At the root of an artificial thumb, a circuit board rides on the back of a 10 mm motor, under a folded rubber cover. It needs protection from the folds and from the wearer leaning on the ball of the thumb. Take z along the motor toward the tip, from the motor's rear end. The board is 10 mm wide and 0.8 mm thick, from z = -1 to 20, and its inner face is 5.1 mm from the motor's axis. Its parts stand up to 3 mm high. A plug enters it from the rear with four thin wires in silicone, two AWG28 and two AWG30, which flex as the thumb moves and must not pull on the plug. The thumb's shell begins at z = 22.2. The rubber's folds leave about 14 mm of width. The guard goes on from the rear, after the board is soldered. One per arm, 150 a year.

I need a hood that slides on from behind and passes the wearer's weight to the motor's case, not to the solder joints. It is printed in PA12, since 150 a year will not pay for a mould.

A 10.2 mm bore fits round the motor and is bonded there. Two grooves 1.1 mm wide hold the board by its edges. The roof is 1.1 mm thick and stands 3.5 mm off the board, 0.5 mm over the tallest parts. Printing can stray by 0.2 mm, and 100 N on 10 mm of the roof's length bends it by 0.1 mm, which leaves 0.2 mm. A roof 3.1 mm off the board would have only 0.1 mm to lose, and the weight could still reach the solder joints. The hood is 12.6 mm wide; its heel is rounded to 8.5 mm, its long edges to 3 mm, and its rear corners are cut away, so the rubber folds slide over it. Past the board's end the roof is bevelled by 0.6 mm, because the rubber closes in on the thumb's shell there.

A well 6.6 mm wide gives room for the plug. Behind it the wires are pressed one by one through a 0.8 mm slit into a 2 mm bore, which grips them before the plug.

The part in FreeCAD (millimetres):

```python
"""Board guard. Bonded round the thumb's motor, it holds the board by both edges, keeps the gaiter and the hand's weight off it, and grips its lead.
Z runs along the motor toward the tip, but the motor's rear end is at z = -4.18 and its axis at y = -7.5; the board lies on the -Y side."""

import math
import FreeCAD as App
import Part
from FreeCAD import Vector

BOND = 0.1  # glue line
THUMB_RANGE = 60
FUSE_LENGTH = 7
NUT_BELOW = 19
MOTOR_D = 10
MOTOR_LENGTH = 28
NOSE_LENGTH = 4.5
THUMB_TERMINALS = -1
TERMINAL_Y = 5.1
DRIVE_BOARD = (10, 21, 0.8)
THUMB_LENGTH, THUMB_CRANK = 58, 7.5
THUMB_ROWS = [(18, -9.3, 9.3, -14.6, 6, 2.4), (28, -8.8, 8.8, -14.1, 5.2, 2.4), (40, -8, 8, -13, 4.8, 2.5),
              (52, -7.8, 7.8, -13, 4.8, (3.2, 2.6)), (63, -7.6, 7.6, -13, 4.8, (3.2, 2.6))]
GUARD_HALF, GUARD_Y, GUARD_HEEL, GUARD_ROUNDS, GUARD_WALL = 6.3, (-5.5, -18), -11.2, (8.5, 3), 1.1  # the roof clears the board's parts by 0.5
GUARD_WELL = (6.6, -8.2, -1.6)  # for the plug: its width and ends
GUARD_TAPER = 4.5  # narrows the heel between the gaiter's folds
GUARD_BEVEL = (0.6, 1.2)  # of the roof's front edge, where the gaiter closes in on the shell: depth, length
GUARD_GRIP, GRIP_BORE, GRIP_SLIT = (-12.7, -8.7), 2, 0.8  # the wires are pressed one by one through the slit into the bore that grips them


def flexed(point, angle):
    """(y, z) after turning toward the palm."""
    c, s = math.cos(math.radians(angle)), math.sin(math.radians(angle))
    return point[0] * c + point[1] * s, point[1] * c - point[0] * s


def clevis(pin, line):
    """Where the nut's pin stands on its line for a place of the drive pin."""
    return line, pin[1] - math.sqrt(FUSE_LENGTH**2 - (pin[0] - line) ** 2)


THUMB_PIN = flexed((-THUMB_CRANK, 0), -THUMB_RANGE / 2)
THUMB_DRIVE_PIN = (THUMB_PIN[0], THUMB_LENGTH + THUMB_PIN[1])
THUMB_CLEVIS = clevis(THUMB_DRIVE_PIN, -THUMB_CRANK)
THUMB_SHOULDER = THUMB_CLEVIS[1] - NUT_BELOW - NOSE_LENGTH
LEAD_GRIP = App.Placement(Vector(0, *GUARD_GRIP), App.Rotation(Vector(1, 0, 0), 35))


def prism(corners, half_width):
    """A polygon of corners (y, z), extruded along X to both sides."""
    points = [Vector(-half_width, y, z) for y, z in corners]
    return Part.Face(Part.makePolygon(points + points[:1])).extrude(Vector(2 * half_width, 0, 0))


(edge, roof), (wide, start, end), top, floor = GUARD_Y, GUARD_WELL, THUMB_ROWS[0][0] - BOND, THUMB_SHOULDER - MOTOR_LENGTH
board, half = -THUMB_CRANK - TERMINAL_Y, DRIVE_BOARD[0] / 2

guard = Part.makeBox(2 * GUARD_HALF, edge - roof, top - GUARD_HEEL, Vector(-GUARD_HALF, roof, GUARD_HEEL))
guard = guard.makeFillet(GUARD_ROUNDS[0], [e for e in guard.Edges if e.CenterOfMass.y < roof + 0.01 and e.CenterOfMass.z < GUARD_HEEL + 0.01])
guard = guard.makeFillet(GUARD_ROUNDS[1], [e for e in guard.Edges
                                           if abs(e.CenterOfMass.x) > 1 and e.CenterOfMass.y < edge - 1 and e.CenterOfMass.z < top - 1])

bevel = prism([(roof, top - GUARD_BEVEL[1]), (roof, top), (roof + GUARD_BEVEL[0], top)], GUARD_HALF)
motor = Part.makeCylinder(MOTOR_D / 2 + BOND, MOTOR_LENGTH, Vector(0, -THUMB_CRANK, floor))

bottom = floor + THUMB_TERMINALS - 0.3
slot_width, slot_height = 2 * half + 0.3, DRIVE_BOARD[2] + 0.3
slot = Part.makeBox(slot_width, slot_height, MOTOR_LENGTH,
                    Vector(-slot_width / 2, board - DRIVE_BOARD[2] / 2 - slot_height / 2, bottom))
room_width = 2 * half - 0.9
room = Part.makeBox(room_width, -THUMB_CRANK - roof - GUARD_WALL, MOTOR_LENGTH, Vector(-room_width / 2, roof + GUARD_WALL, bottom))
room = room.makeFillet(1.5, [e for e in room.Edges if e.BoundBox.ZLength > 1])

well = prism([(roof, end), (roof, start), (board - 0.6, start), (board + 2, start + 2), (board + 2, end)], wide / 2)

grip = Part.makeCylinder(GRIP_BORE / 2, 8, Vector(0, 0, -4))
grip = grip.fuse(Part.makeBox(GRIP_SLIT, MOTOR_D, 8, Vector(-GRIP_SLIT / 2, -MOTOR_D, -4))).removeSplitter()
grip = grip.transformed(LEAD_GRIP.toMatrix())

heel = prism([(edge, floor - GUARD_WALL), (roof + GUARD_ROUNDS[0], GUARD_HEEL), (edge, GUARD_HEEL)], GUARD_HALF)

tapers = []
for x in (GUARD_HALF, -GUARD_HALF):
    points = [Vector(x + GUARD_TAPER, roof, GUARD_HEEL), Vector(x, roof, GUARD_HEEL + GUARD_TAPER),
              Vector(x - GUARD_TAPER, roof, GUARD_HEEL), Vector(x, roof, GUARD_HEEL - GUARD_TAPER)]
    tapers.append(Part.Face(Part.makePolygon(points + points[:1])).extrude(Vector(0, -2 * roof, 0)))

for tool in [bevel, motor, slot, room, well, grip, heel] + tapers:
    guard = guard.cut(tool)

result = guard.removeSplitter()
Part.show(result)
```
